Lower shell of a 1 kg twin-propeller model speedboat that planes on fresh water. Datum: centreline, transom at shaft height, keel; x across, y forward, z up, in mm.
- Deck, cemented on: seam at z 61 at y 0, 77 at y 110, 70 at the bow (y 519.5); at most 176 wide.
- Two 4 mm shaft tubes, 123 inboard, cross the transom squarely at x ±28, z 14, rising 6° forward.
- Brackets: screws 17.5 and 26.5 above each axis, a 3.8 square pocket midway. 30 N sideways.
- Tapping screws, 2.9 mm: motor mount x ±49.5, y 166 and 179, z 30.7, midway a 2.55 hole to port and a 3.1 x 2.55 slot to starboard; battery tray x 0, y 31 and 131, z 12; receiver x ±41, y 236, z 29.
- Tray underside z 28.5; its lugs' front faces, y 44.3 and 117.3, push forward with 200 N in a crash.
- M1.6 water contacts: three in the transom, two in the keel (y 14, 62).
- Foam bow float, glued in: y 300 to 420, its keel rising from z 12 to 38.
- Aerial wire, 1 mm, clipped along the starboard side at x 66, z 64.
- 60,000 a year.

Eight screw bosses, several frames and a deck rim belong to this shell, and at 60,000 a year I mould them all with it in ABS, 1.8 mm thick. The bottom is a V of about 19° at the transom with a hard chine and two strakes a side. The sides widen upward from the chine, so the shell draws straight out of its cavity. The transom leans 6° to stand square to the tubes. The sleeves and spigots that stand out from it need a slide; its holes are drilled afterwards in a jig.

Two frames stand just ahead of the tray's lugs, with sloping ribs in front to carry the 200 N down into the bottom. They stop 10 mm short of the centreline, so bilge water can pass. Sleeves in the transom, and epoxy in pockets at the forward frame, hold the tubes fore and aft. A 3.7 mm square spigot enters each bracket and keeps it from turning. Two pegs set the motor mount in line. Pillars lift the keel contacts' connections 12 mm above the keel.

The model, in CadQuery:

```python
"""Hull. x and y start from the brief's datum; z = 0 lies 41 mm below the keel."""

import math
import cadquery as cq

WALL = 1.8  # thickness of the shell
LAND = 1.5  # upright edge of the deck
RIM = 2  # flange of the hull, which the deck is cemented to
LIP_INSET, LIP_W, LIP_H = 2.05, 1.3, 1.2  # locates the deck on the flange
SHEER = [(-40, 91.5), (-23, 95.5), (-6, 100), (20, 107.5), (47, 113), (77, 116.5), (110, 118), (145, 117.8), (200, 116.2), (285, 114.2), (390, 113), (540, 111)]
DECK = [
    (-6, 17.5, 88, 0, 5.5, 0), (-5.6, 17, 88, 2.5, 5.5, 0.2), (-4.4, 15.5, 87.9, 6.8, 5.5, 2), (-2, 12, 87.8, 11.3, 5.5, 6.3),
    (2.5, 6.5, 87.6, 13.9, 5.5, 10), (11, 1.5, 87.2, 14, 5.5, 10.9), (26, 0, 86.4, 13.8, 5.5, 10.6), (50, 0, 85.2, 13.6, 5, 9.6),
    (85, 0, 83.3, 13.3, 4.2, 7.2), (130, 0, 81, 13, 3.6, 3.7), (185, 0, 78.3, 13, 3, 0.7), (240, 0, 75.6, 13.5, 2.7, 0),
    (290, 0, 71.5, 14.2, 2.5, 0), (345, 0, 63.3, 14.3, 2.4, 0), (395, 0, 51.6, 13.2, 2.3, 0), (440, 0, 37.3, 11.3, 2.3, 0),
    (472, 0, 25.3, 9.1, 2.3, 0), (493, -0.5, 16.6, 7, 2.3, 0), (505, -2, 11.2, 5, 2.3, 0), (511, -4, 8.1, 3, 2.3, 0),
    (513.3, -5.2, 6.7, 1.3, 2.3, 0), (514, -5.5, 6.2, 0, 2.3, 0)]
DECK_SECTION = [(0, 0.28), (0.1, 0.33), (0.2, 0.52), (0.29, 0.83), (0.38, 1), (0.46, 0.76), (0.54, 0.36), (0.62, 0.08), (0.7, 0), (0.79, 0), (0.86, 0), (0.92, 0), (0.965, 0), (0.99, 0), (1, 0)]
HULL = [
    (-15, 41, 57.2, 60.2, 64), (40, 41, 58.6, 62, 68), (100, 41, 60.7, 63.8, 73.5), (160, 41.2, 62.8, 66, 76), (220, 41.8, 63.8, 68.3, 74),
    (280, 44, 62.3, 71.7, 69.9), (335, 50, 55.8, 77, 63.3), (385, 61, 44.8, 85.3, 52.8), (430, 75.5, 31.7, 94.3, 39.4),
    (465, 88.5, 20.3, 101, 26.7), (492, 99, 11, 105, 15.7), (513, 107.3, 2.8, 108.4, 5.3)]
STRAKES = [(0.34, 14, 2.5, 330), (0.63, 7, 2, 390)]  # share of the chine's breadth, width, depth, forward end
TRANSOM_FLAT, TRANSOM_R = 35, 70  # half-breadth of the flat middle, radius of the quarters
SPRUE_Y, SPRUE_D, SPRUE_Z = 225, 7, 40.8  # pad on the keel
SHAFT_X, SHAFT_Z, SHAFT_TILT = 28, 55, 6
DRIVE = cq.Location((0, 0, SHAFT_Z), (1, 0, 0), 90 + SHAFT_TILT)
TUBE_L = 144
TUBE_SEAT, SADDLE_D, SEAT_LEAD_IN = 4.1, 4.4, 0.4
SLEEVE_D, SLEEVE_OUT, SLEEVE_IN = 6.6, 2, 8
POCKET_Y = 114.5
POCKET_Z = 71.5
POCKET_W = 6
POCKET_L = 9
POCKET_H = 22
MOTOR_AT = -160
BRACKET_SCREWS = (17.5, 26.5)  # heights
KEY_H, KEY_W, KEY_R, KEY_L, KEY_PLAY = sum(BRACKET_SCREWS) / 2, 3.8, 0.8, 1.5, 0.1  # a spigot on the transom enters the bracket's pocket
CONTACTS, CONTACT_H = (-5, 14.5, 21), 15  # water contacts across the transom
CONTACT_SEAT = 1.7
KEEL_CONTACTS = (14, 62)
KEEL_PAD_D = 4.4
PILLAR_Z, PILLAR_FLOOR, PILLAR_D, PILLAR_BORE = 53, 44, 4.8, 2  # lift their tags out of the bilge water
AERIAL_X = 66
AERIAL_D = 1
AERIAL_CLIPS, AERIAL_RUN_Z, AERIAL_CLIP_H, AERIAL_CLIP_LIP = (90, 155, 220), 105, 3, 2.5  # slotted ribs high on the starboard side
SMALL, LARGE = 2.2, 2.9  # tapping screws ST2.2 and ST2.9
PILOT = {SMALL: 1.75, LARGE: 2.3}
CLEAR = {SMALL: 2.5, LARGE: 3.2}
BOSS = {SMALL: 4.6, LARGE: 6}
DRAFT = 1
RIB_DRAFT = 0.7
FRAMES, FRAME_T, FRAME_GAP, CLIP_X, CLIP_W, CLIP_DEPTH = (45, 118), 1.1, 10, 40, 3.4, 5
BUTTRESS_X = 13
BUTTRESS_L = 24
GUSSET_L = 20
_, MOUNT_Y, MOUNT_Z = (DRIVE * cq.Location((0, 0, MOTOR_AT))).toTuple()[0]
FOOT_X = 49.5
FOOT_SCREWS = (7, 20)
PEG_Y = sum(FOOT_SCREWS) / 2
PEG_D = 2.4
PEG_H = 1.6
PACK_Y = 81
TRAY_Z = 69.5
TRAY_SCREWS = (-50, 50)
KEEL_BOSS_Z = 53
BOX_Y = 244
BOX_Z = 70
BOX_EAR_X = 41
BOX_EAR_Y = -8
FLOAT = [(300, 53, 51, 76, 57, 122), (420, 79, 28, 97, 31, 119)]  # y, keel, half-breadth and height of the chine, half-breadth at the top, top
FLOAT_FRAMES = (325, 395)
SIDES = (-1, 1)
FLIP = cq.Location((0, 0, 0), (1, 0, 0), 180)


def slope(degrees):
    return math.tan(math.radians(degrees))


def row_at(table, at):
    """The row of a table of lines at any station, on smooth curves that never overshoot the rows."""
    k = min(max(sum(row[0] <= at for row in table) - 1, 0), len(table) - 2)
    rates = [[(v - u) / (b[0] - a[0]) for u, v in zip(a, b)] for a, b in zip(table, table[1:])]
    slopes = [rates[0], *([2 * p * q / (p + q) if p * q > 0 else 0 for p, q in zip(a, b)] for a, b in zip(rates, rates[1:])), rates[-1]]
    step = table[k + 1][0] - table[k][0]
    t = (at - table[k][0]) / step
    return [(1 + 2 * t) * (1 - t) ** 2 * a + t * (1 - t) ** 2 * step * p + t * t * (3 - 2 * t) * b + t * t * (t - 1) * step * q
            for a, b, p, q in zip(table[k], table[k + 1], slopes[k], slopes[k + 1])]


def spaced(first, last, count):
    return [first + (last - first) * k / (count - 1) for k in range(count)]


def both_sides(half):
    return [(-x, *rest) for x, *rest in half[::-1] if x] + list(half)


def sheer(y):
    return row_at(SHEER, y)[1]


def bottom(x, y):
    """Height of the hull's V bottom."""
    _, keel, chine, knuckle, _ = row_at(HULL, y)
    return keel + (knuckle - keel) * abs(x) / chine


def on_transom(x, y, z):
    """A workplane square to the shafts."""
    return cq.Workplane(cq.Plane(DRIVE * cq.Location((x, y, z))))


def post(x, y, top, d, length, draft=DRAFT):
    """A boss that stands up to top and widens toward its root."""
    return cq.Solid.makeCone(d / 2 + length * slope(draft), d / 2, length, cq.Vector(x, y, top - length))


def pilot(x, y, top, screw, depth):
    """The drafted hole for a tapping screw, from top down."""
    taper = depth * slope(RIB_DRAFT) / 2
    return cq.Solid.makeCone(PILOT[screw] / 2 - taper, PILOT[screw] / 2 + taper, depth, cq.Vector(x, y, top - depth))


def vault(net, depth):
    """The solid under a surface that passes through a net of points."""
    return cq.Solid.extrudeLinear(cq.Face.makeSplineApprox(net, tol=0.005, minDeg=3), cq.Vector(0, 0, -depth))


def under_sheer(lift=0):
    seam = [(y, z + lift) for y, z in SHEER]
    return (
        cq.Workplane("YZ")
        .moveTo(*seam[0])
        .spline(seam[1:], includeCurrent=True)
        .lineTo(SHEER[-1][0], 0)
        .lineTo(SHEER[0][0], 0)
        .close()
        .extrude(130, both=True)
    )


def deck_body(wall=0):
    net = []
    for y, sweep, half, rise, fullness, valley in DECK:
        inward = wall * math.copysign((sweep / DECK[0 if sweep > 0 else -1][1]) ** 2, sweep)
        row = []
        for u, dip in both_sides(DECK_SECTION):
            crown = (1 - abs(u) ** fullness) ** 0.62
            along = y - sweep * (1 - abs(u) ** 3.2)
            x = u * half - math.copysign(wall * abs(u) ** min(5, 0.3 + half / 8), u)
            row.append(cq.Vector(x, along + inward, sheer(along) + LAND + rise * crown - valley * dip - wall * math.sqrt(crown) * min(rise / 8, 1) ** 0.7))
        net.append(row)
    return vault(net, 60 + 5 * wall)


def astern(wall=0):
    """All that lies behind the transom, which is square to the shafts."""
    plane = cq.Workplane("XZ", origin=(0, -30, -TRANSOM_R))
    ahead = plane.slot2D(2 * TRANSOM_FLAT + 2 * (TRANSOM_R - wall), 2 * (TRANSOM_R - wall)).extrude(-110)
    behind = (
        cq.Workplane("XZ", origin=(0, -30, -TRANSOM_R))
        .rect(4 * TRANSOM_R, 3 * TRANSOM_R, centered=(True, False))
        .extrude(-110)
        .cut(ahead)
    )
    return cq.Workplane(obj=behind.val().moved(DRIVE))


def hull_body(wall=0):
    sections = []
    for y in spaced(HULL[0][0], HULL[-1][0] - wall / 2, 24):
        _, keel, chine, knuckle, top = row_at(HULL, y)
        deadrise, stem = (knuckle - keel) / chine, row_at(HULL, y + 1)[1] - keel
        keel, chine, top = keel + wall * math.hypot(1, deadrise, stem), chine - 0.9 * wall, top - 0.8 * wall
        knuckle, z = keel + deadrise * chine, sheer(y) - RIM / 2 + 2 * wall
        flanks = [
            cq.Edge.makeSpline(
                [cq.Vector(s * chine, y, knuckle), cq.Vector(s * (0.55 * chine + 0.45 * top), y, (knuckle + z) / 2), cq.Vector(s * top, y, z)],
                parameters=[0, 1, 2])
            for s in SIDES]
        sections.append(cq.Wire.assembleEdges([
            cq.Edge.makeLine(cq.Vector(0, y, keel), cq.Vector(chine, y, knuckle)),
            flanks[1],
            cq.Edge.makeLine(cq.Vector(top, y, z), cq.Vector(-top, y, z)),
            flanks[0],
            cq.Edge.makeLine(cq.Vector(-chine, y, knuckle), cq.Vector(0, y, keel))]))
    return cq.Solid.makeLoft(sections)


def strake(side, share, width, depth, end):
    """A wedge along the bottom that fades out toward the bow."""
    sections = []
    for y in spaced(HULL[0][0] + 2, end, 12):
        x, left = share * row_at(HULL, y)[2], 1 - (max(y, 0) / end) ** 4
        inner, outer = x - width * (0.3 + 0.7 * left), x + 0.5
        sections.append(cq.Wire.makePolygon(
            [cq.Vector(side * inner, y, bottom(inner, y) + 0.6),
             cq.Vector(side * x, y, bottom(x, y) + 0.3 - (depth + 0.3) * left),
             cq.Vector(side * outer, y, bottom(outer, y) + 0.6)],
            close=True))
    return cq.Solid.makeLoft(sections)


def float_body():
    sections = [
        cq.Wire.makePolygon(
            [cq.Vector(x, y, z) for x, z in both_sides([(0, keel), (chine, knuckle), (half, top - 9), (half / 2, top)])],
            close=True)
        for y, keel, chine, knuckle, half, top in FLOAT]
    return cq.Solid.makeLoft(sections, True)


def frame(y, top, gap, sides=SIDES):
    """A drafted rib across the bottom, open at the keel for the bilge water."""
    depth = top - HULL[0][1]
    growth = 2 * depth * slope(RIB_DRAFT)
    rib = cq.Workplane()
    for s in sides:
        rib = rib.union(
            cq.Workplane("XY", origin=(s * (gap + 35), y, top))
            .rect(70, FRAME_T)
            .workplane(offset=-depth)
            .rect(70 + growth, FRAME_T + growth)
            .loft()
        )
    return rib


def gusset(x, y, top, run, reach):
    """A drafted rib along the bottom: level for run ahead of y, then sloping down to reach."""
    depth = top - HULL[0][1]
    return (
        cq.Workplane("XY", origin=(x, y, top))
        .rect(FRAME_T, run, centered=(True, False))
        .workplane(offset=-depth)
        .rect(FRAME_T + 2 * depth * slope(RIB_DRAFT), reach, centered=(True, False))
        .loft()
    )


def rounded(width, length, radius):
    return cq.Sketch().rect(width, length).vertices().fillet(radius)


def tube_pocket(wall, depth):
    """Drawn down from its rim: the pocket round a stern tube's forward end, or without a wall the room in it."""
    return (
        cq.Workplane("XY")
        .placeSketch(rounded(POCKET_W + 2 * wall, POCKET_L + 2 * wall, 0.8 + wall))
        .extrude(-depth, taper=-RIB_DRAFT if wall else RIB_DRAFT)
    )


def aerial_clip(y):
    """A rib on the hull's side, with a tapered slot that the aerial is wedged in."""
    slot = (
        cq.Workplane("XZ", origin=(AERIAL_X, y, AERIAL_RUN_Z - AERIAL_D / 2))
        .polyline(both_sides([(AERIAL_D / 2, 0), (AERIAL_D / 2 + 0.3, 2 * AERIAL_CLIP_H)]))
        .close()
        .extrude(2 * FRAME_T, both=True)
    )
    return frame(y, AERIAL_RUN_Z + AERIAL_CLIP_H, AERIAL_X - AERIAL_CLIP_LIP, sides=(1,)).cut(slot)


POCKETS = [(s * SHAFT_X, POCKET_Y, POCKET_Z) for s in SIDES]
HULL_BOSSES = [  # x, y, top, depth of the pilot hole
    *[(0, PACK_Y + y, KEEL_BOSS_Z, 9) for y in TRAY_SCREWS],
    *[(s * FOOT_X, MOUNT_Y + y, MOUNT_Z, 8.5) for s in SIDES for y in FOOT_SCREWS],
    *[(s * BOX_EAR_X, BOX_Y + BOX_EAR_Y, BOX_Z, 8.5) for s in SIDES]]
HULL_HOLES = [  # mouth, diameter, depth, lead-in; drilled in one jig
    *[(DRIVE * cq.Location((s * SHAFT_X, 0, SLEEVE_OUT)), TUBE_SEAT, SLEEVE_OUT + SLEEVE_IN + 1, SEAT_LEAD_IN) for s in SIDES],
    *[(DRIVE * cq.Location((s * SHAFT_X, h, 0)), CLEAR[SMALL], 2 * WALL, 0) for s in SIDES for h in BRACKET_SCREWS],
    *[(DRIVE * cq.Location((x, CONTACT_H, 0)), CONTACT_SEAT, 2 * WALL, 0) for x in CONTACTS],
    *[(cq.Location((0, y, SPRUE_Z)) * FLIP, CONTACT_SEAT, PILLAR_FLOOR - SPRUE_Z + 1, 0) for y in KEEL_CONTACTS]]


def hull_fittings():
    """Frames, tube sleeves and pockets, bosses and clips."""
    fittings = cq.Workplane()
    for y in FRAMES:
        fittings = fittings.union(frame(y, TRAY_Z, FRAME_GAP))
    for place in POCKETS:
        fittings = fittings.union(tube_pocket(FRAME_T, POCKET_H).translate(place))
    for place in POCKETS:
        fittings = fittings.cut(tube_pocket(0, POCKET_H + 1).translate(place))
    for s in SIDES:  # saddles for the stern tubes
        fittings = fittings.cut(
            on_transom(s * SHAFT_X, 0, -2 * SLEEVE_IN)
            .moveTo(-SADDLE_D / 2, 0)
            .threePointArc((0, -SADDLE_D / 2), (SADDLE_D / 2, 0))
            .lineTo(SADDLE_D / 2 + 0.6, 16)
            .lineTo(-SADDLE_D / 2 - 0.6, 16)
            .close()
            .extrude(-TUBE_L)
        )
    for s in SIDES:  # notches that hold the wires above the bilge
        fittings = fittings.cut(
            cq.Workplane("XZ", origin=(s * CLIP_X, 0, TRAY_Z - CLIP_DEPTH))
            .polyline(both_sides([(CLIP_W / 2, 0), (CLIP_W / 2 + 0.2, 2 * CLIP_DEPTH)]))
            .close()
            .extrude(-TUBE_L)
        )
    for y in FLOAT_FRAMES:
        fittings = fittings.union(frame(y, bottom(32, y) + 8, FRAME_GAP / 2).cut(float_body()))
    for s in SIDES:
        fittings = fittings.union(
            on_transom(s * SHAFT_X, 0, -WALL / 2)
            .moveTo(SLEEVE_D / 2, 0)
            .threePointArc((0, SLEEVE_D / 2), (-SLEEVE_D / 2, 0))
            .lineTo(-SLEEVE_D / 2 - 0.2, -6)
            .lineTo(SLEEVE_D / 2 + 0.2, -6)
            .close()
            .extrude(WALL / 2 - SLEEVE_IN)
        )
    for x, y, top, _ in HULL_BOSSES:
        fittings = fittings.union(post(x, y, top, BOSS[LARGE], 14))
    for s in SIDES:
        for y in FRAMES:
            fittings = fittings.union(gusset(s * BUTTRESS_X, y, TRAY_Z - 0.5, 3, BUTTRESS_L))
    for y in TRAY_SCREWS:
        fittings = fittings.union(gusset(0, PACK_Y + y, KEEL_BOSS_Z - 0.5, BOSS[LARGE] / 2 + 1, GUSSET_L))
    for side in SIDES:
        first, last = FOOT_SCREWS
        fittings = (
            fittings
            .union(gusset(side * FOOT_X, MOUNT_Y + first, MOUNT_Z - 0.5, last - first, last - first))
            .union(post(side * FOOT_X, MOUNT_Y + PEG_Y, MOUNT_Z + PEG_H, PEG_D, 15))
            .union(post(side * FOOT_X, MOUNT_Y + PEG_Y, MOUNT_Z + PEG_H + 0.5, PEG_D - 0.6, 0.5, 25))
        )
    for y in KEEL_CONTACTS:
        fittings = fittings.union(post(0, y, PILLAR_Z, PILLAR_D, 11.5))
    for y in AERIAL_CLIPS:
        fittings = fittings.union(aerial_clip(y))
    return fittings


def hull_moulding():
    flange = cq.Workplane(obj=deck_body()).translate((0, 0, 20)).cut(under_sheer(-RIM))
    lip = (
        cq.Workplane(obj=deck_body(LIP_INSET))
        .translate((0, 0, 20))
        .intersect(under_sheer(LIP_H))
        .cut(under_sheer(-RIM / 4))
        .cut(cq.Workplane(obj=deck_body(LIP_INSET + LIP_W)).translate((0, 0, 25)))
    )
    room = cq.Workplane(obj=hull_body(WALL)).cut(astern(WALL)).cut(hull_fittings())

    strakes = cq.Workplane().newObject([strake(side, *row) for side in SIDES for row in STRAKES])
    hull = (
        cq.Workplane(obj=hull_body())
        .union(strakes)
        .cut(astern())
        .union(flange)
        .intersect(under_sheer())
    )
    for y, d in ((SPRUE_Y, SPRUE_D), *((y, KEEL_PAD_D) for y in KEEL_CONTACTS)):
        hull = hull.union(cq.Solid.makeCone(d / 2, d / 2 + 0.5, 3.4, cq.Vector(0, y, SPRUE_Z)))
    for side in SIDES:
        hull = hull.union(
            on_transom(side * SHAFT_X, KEY_H, 0)
            .placeSketch(rounded(KEY_W - KEY_PLAY, KEY_W - KEY_PLAY, KEY_R))
            .extrude(KEY_L, taper=SHAFT_TILT + 2 * DRAFT)
        )
    for s in SIDES:
        sleeve = cq.Solid.makeCone(SLEEVE_D / 2 + 0.1, SLEEVE_D / 2 - 0.3, SLEEVE_OUT + WALL / 2)
        hull = hull.union(sleeve.moved(DRIVE * cq.Location((s * SHAFT_X, 0, -WALL / 2))))
    hull = hull.cut(room).union(lip)
    for x, y, top, depth in HULL_BOSSES:
        hull = hull.cut(pilot(x, y, top, LARGE, depth))
    for y in KEEL_CONTACTS:
        hull = hull.cut(cq.Solid.makeCone(PILLAR_BORE / 2 - 0.1, PILLAR_BORE / 2, PILLAR_Z - PILLAR_FLOOR, cq.Vector(0, y, PILLAR_FLOOR)))
    return hull


hull = hull_moulding()
for mouth, d, depth, lead_in in HULL_HOLES:
    hull = hull.cut(cq.Solid.makeCylinder(d / 2, depth + 1).moved(mouth * cq.Location((0, 0, -depth))))
    if lead_in:
        cone = cq.Solid.makeCone(d / 2 - 0.1, d / 2 + lead_in, lead_in + 0.1)
        hull = hull.cut(cone.moved(mouth * cq.Location((0, 0, -lead_in - 0.1))))

result = hull
```
